- Gives the screw of a removable corner cover something to hold on. Cover and skirt are both 2 mm sheet and lie flush.
- Datum: the screw's axis, on the inner face of skirt and cover.
- The skirt's edge is 7.7 to the left; the cover lies to the right of it.
- The cover has a 3.4 hole for an M3 screw.
- A ledge runs 23 above the axis.
- A hand may pull the cover with 50 N.
- The cover comes off for service, from outside only.
- Dry rooms, 400 a year.

The screw can only be reached from outside, so the thread has to stay on the robot. The tab is a small plate welded behind the skirt, reaching past its edge under the cover. It also backs the cover, so the two sheets lie flush.

It is 3 mm S235, which gives an M3 screw one diameter of thread, six turns. The 2 mm sheet alone would give four.

The plate is 52 x 30 mm with the hole off centre. Some 24 mm lie on the skirt for the weld, and 20 mm run on beyond the screw to support the cover. Upward it ends 15 mm from the axis, 8 mm below the ledge. A pull of 50 N, 7.7 mm from the skirt's edge, bends it at about 9 MPa.

Laser-cut and tapped, it needs no bend. Corners are rounded to 3 mm.

The model, in CadQuery:

```python
"""Cover tab. Its face at z = 3 lies on the inner face of skirt and cover; seen from outside, x is to the right and y up."""

import cadquery as cq

BACKING = 3

TAB_TAPS = [(0, 0)]

tab = (
    cq.Workplane("XY", origin=(-6, 0, 0))
    .box(52, 30, BACKING, centered=(True, True, False))
    .edges("|Z")
    .fillet(3)
    .faces(">Z")
    .workplane(origin=(0, 0, BACKING))
    .pushPoints(TAB_TAPS)
    .hole(3)
)

result = tab
```
